Needed: the end covers of an electric traction motor, one at each end, ten a year. They carry the rotor with an air gap of only 0.7 mm. Datum: the motor housing's end face z = 0, outward positive.

- Housing: 250 outside, 220 bore, eight M8 threads on a 235 circle.
- Rotor bearing 50 x 80 x 16. Its outer ring lies between z -6 and 10 at one end, and between z -8 and 8 at the other, with a 2 mm wave washer outside it. Either way 300 N push outward.
- Outside, a casing seats at z 20. Its centring nose is 205.85 across and 2.7 long.
- At one end only: a resolver with a 69.96 boss, 3 deep from z 17, and two M5 screws on a 104 circle, 90 degrees either side of the middle lead; three 12 mm motor leads at radius 84, 15 degrees apart, the middle one midway between two of the M8 threads; a terminal block with two M5 screws at radius 84, 32 degrees either side of the middle lead.
- Loads: 270 N radially at the bearing, and up to 1,575 N m of drive torque, which passes through the bolted stack to the mounts.

Everything here is about one axis, so the part is turned from 6061-T6 bar. The torque asks for 1.7 kN of friction at each of the eight screws, which takes about 11 kN of clamping at a friction of 0.15. A fully tightened M8 of class 8.8 gives about 17 kN, so centring decides the shape.

A 219.94 spigot, 6 long, enters the 220 bore. It can shift the rotor by 0.03 at most, about 4 % of the air gap. The bearing's 80 mm seat is bored on the same axis, 16 deep, and ends at a shoulder that takes the 300 N. Through the shoulder runs a 70 mm bore, which centres the resolver. On the outer face a recess, 206 across and 3 deep, centres the next casing.

Eight 9 mm holes let the M8 screws clamp the stack. Three 16 mm holes pass the leads, and four are tapped M5. I drill all of them in both covers, though one end doesn't need them: ten equal parts are simpler than two kinds.

CAD program (build123d, mm):

```python
"""End shield."""

import math
from functools import cache
from build123d import *

MOTOR_D = 250
STATOR_D = 220
SHIELD_T = 20
SPIGOT = 6
MOTOR_SCREWS = 8
MOTOR_PCD = 235
RESOLVER_PCD = 104
LEAD_R = 84
ROTOR_BEARING = (50, 80, 16)
CASE_PILOT = (206, 3)


def outline(points, r=0):
    """A flat face; a corner is rounded by its third number, or by r."""
    corners = []
    for before, p, after in zip(points[-1:] + points, points, points[1:] + points[:1]):
        c, radius = Vector(p[:2]), p[2] if len(p) > 2 else r
        a, b = ((Vector(q[:2]) - c).normalized() for q in (before, after))
        half = math.radians(a.get_angle(b)) / 2
        run = radius / math.tan(half)
        corners.append((c + a * run, c + (a + b).normalized() * (radius / math.sin(half) - radius), c + b * run) if run > 0.01 else (c,))
    edges = []
    for corner, following in zip(corners, corners[1:] + corners[:1]):
        if len(corner) > 1:
            edges.append(Edge.make_three_point_arc(*corner))
        edges.append(Edge.make_line(corner[-1], following[0]))
    return Face(Wire(edges))


def holes(d, points, z=(-2000, 2000)):
    add([Solid.make_cylinder(d / 2, z[1] - z[0], Plane((x, y, z[0]))) for x, y in points], mode=Mode.SUBTRACT)


def turned(profile, r=0, mode=Mode.ADD):
    """Revolves a profile of radii and heights about Z."""
    revolve(Plane.XZ * outline(profile, r), Axis.Z, mode=mode)


def polar(r, angle):
    return r * math.cos(math.radians(angle)), r * math.sin(math.radians(angle))


def bolt_circle(d, count, start=0):
    return [polar(d / 2, start + 360 * k / count) for k in range(count)]


def row(count, pitch, middle=0):
    return [middle + pitch * (k - (count - 1) / 2) for k in range(count)]


MOTOR_BOLTS = bolt_circle(MOTOR_PCD, MOTOR_SCREWS, 22.5)
RESOLVER_SCREWS = bolt_circle(RESOLVER_PCD, 2)
PHASE_WAYS, PHASE_SCREWS = ([polar(LEAD_R, angle) for angle in row(count, pitch, -90)] for count, pitch in ((3, 15), (2, 64)))


@cache
def make_end_shield():
    """Its recess centres the next casing on the rotor, and its bore the resolver."""
    seat, shoulder, spigot = ROTOR_BEARING[1] / 2, ROTOR_BEARING[2] - SPIGOT, STATOR_D / 2 - 0.03
    pilot, floor = CASE_PILOT[0] / 2, SHIELD_T - CASE_PILOT[1]
    with BuildPart() as piece:
        turned([(seat + 0.5, -SPIGOT), (spigot - 1, -SPIGOT), (spigot, 1 - SPIGOT), (spigot, 0), (MOTOR_D / 2, 0), (MOTOR_D / 2, SHIELD_T), (pilot, SHIELD_T), (pilot, floor), (seat - 5, floor),
                (seat - 5, shoulder), (seat, shoulder), (seat, 0.5 - SPIGOT)])
        holes(9, MOTOR_BOLTS)
        holes(16, PHASE_WAYS)
        holes(5, RESOLVER_SCREWS + PHASE_SCREWS)
    return piece.part


result = make_end_shield()
```
